A soft-skinned sensing cable leaves its connector through a short chamber. Something in that chamber must steady the cable when it is bent, without crushing it.

- Chamber: bore 13.9 mm, closed length 4.5 mm. Its front end is a seat with a 9.0 mm hole; its rear end is a pressure ring with a 7.9 mm hole.
- The pressure ring is screwed in to a hard stop, so the closed length is always the same.
- Cable: 6.8 mm over a heat-shrunk sleeve.
- The part is slid along the cable and enters through a thread with 13.8 mm clear.
- It neither carries the cable's pull nor keeps water out.
- Damp air, −10 to 70 °C, for the life of the cable.
- 20,000 a year.

Rubber hardly changes its volume, so the fixed chamber decides the size. Closed, it offers π/4 × (13.9² − 6.8²) × 4.5 = 519 mm³. A plain nitrile sleeve of 13.2 mm outside, 6.4 mm bore and 5 mm length has about 513 mm³ after its chamfers. Shortened by 0.5 mm at the hard stop, it just fills the room: the cable is held all round, with no surplus rubber forced into it.

The 6.4 mm bore stretches onto the 6.8 mm cable, so the grommet stays where it is put. Stretched, its outside grows to 13.4 mm and still passes the thread.

It is compression moulded. Chamfers of 0.4 mm on all four edges help it onto the cable and into the chamber, and the mould's flash lies at the two of one end, outer and inner, clear of the faces that touch cable and bore.

The model, in CadQuery:

```python
"""Grommet."""

import cadquery as cq

GROMMET_D, GROMMET_BORE, GROMMET_L = 13.2, 6.4, 5           # free sizes
GROMMET_CHAMFER = 0.4

result = (
    cq.Workplane("XY")
    .circle(GROMMET_D / 2)
    .circle(GROMMET_BORE / 2)
    .extrude(GROMMET_L)
    .edges("%CIRCLE")
    .chamfer(GROMMET_CHAMFER)
)
```
